A small equipment tray hangs under two 10 mm carbon tubes on a drone, and these four clamps hold it there. Each tube's axis is 9 mm above the tray's top face; the tray is 2 mm thick and has a 3.4 mm hole 8.5 mm inboard of the axis, where one M3 x 16 screw with a 0.5 mm washer enters from below and must do all the fastening. Each tube carries two clamps, 15.4 mm apart, and the middle of the tray and its load lies 3 mm ahead of the front pair. The tray and its load weigh about 1 kg, 30 N in a 3 g landing, and 800 clamps are needed a year.

With only one screw allowed, it has to hold the tray and grip the tube together. The clamp is therefore slit by 1 mm on the screw's side. Below the slit the hole is clear at 3.4 mm; above it, the lug is tapped M3. Tightening pulls the tray against the lower face and draws the upper lug down, which closes the 10 mm bore on the tube.

The upper lug ends 4.5 mm above the axis. Washer, tray and lower half take 11.5 mm of the screw, so its last 4.5 mm cross the half slit and fill 4 mm of thread, ending flush.

As the load's middle lies ahead of both pairs, the front pair carries 30 x 18.4 / 15.4 = 36 N, or 18 N a clamp, and the rear clamps hold the tray's tail down with 3 N each. That is still little for an M3 screw in aluminium, so the clamp is only 8 mm long, with 2 mm of metal round the bore. It is milled from 6061: profiled and reamed, then drilled, tapped and slit. The bore's mouths are chamfered.

CAD program (OpenSCAD, mm):

```openscad
// Tray clamp. One screw comes up through the tray, holds the clamp on it and draws the slit shut

$fn = 96;

CLEAR = 3.4;  // clearance hole for an M3 thread
LEAD_IN = 0.3;
SLIT = 1;
SKID_D = 10;
CLAMP_T = 8;
CLAMP_D = 14;
CLAMP_H = 9;
CLAMP_PINCH = 8.5;
CLAMP_LUG_END = 11.5;
TRAY_LUG = 4.5;
LUG_FILLET = 3.2;
eps = 0.01;


// A bore along z through a thickness t about z = 0, with both mouths chamfered.
module bore(d, t) {
    r = d / 2;
    rotate_extrude()
        polygon([
            [0, -t / 2 - eps],
            [r + LEAD_IN + eps, -t / 2 - eps],
            [r, -t / 2 + LEAD_IN],
            [r, t / 2 - LEAD_IN],
            [r + LEAD_IN + eps, t / 2 + eps],
            [0, t / 2 + eps]
        ]);
}

// A hole along y.
module cross_drill(x, z, d, length) {
    translate([x, 0, z])
        rotate([90, 0, 0])
            cylinder(d = d, h = length, center = true);
}

module outline(lug) {
    // rounds the inner corner between the ring and the lug
    offset(r = -LUG_FILLET) offset(delta = LUG_FILLET) {
        circle(d = CLAMP_D);
        translate([-CLAMP_D / 2, 0])
            square([CLAMP_D, CLAMP_H]);
        translate([0, -lug])
            square([CLAMP_LUG_END, CLAMP_H + lug]);
    }
}

// The tube's axis is the z axis, and the tray lies on +y, which points down.
module slit_clamp(lug) {
    difference() {
        linear_extrude(height = CLAMP_T, center = true)
            outline(lug);
        bore(SKID_D, CLAMP_T);
        translate([0, -SLIT / 2, -CLAMP_T / 2 - eps])
            cube([CLAMP_D, SLIT, CLAMP_T + 2 * eps]);
    }
}

difference() {
    slit_clamp(TRAY_LUG);
    cross_drill(CLAMP_PINCH, 0, 3, 2 * CLAMP_H);
    translate([CLAMP_PINCH, 0, 0])
        rotate([-90, 0, 0])
            cylinder(d = CLEAR, h = CLAMP_H + eps);
}
```
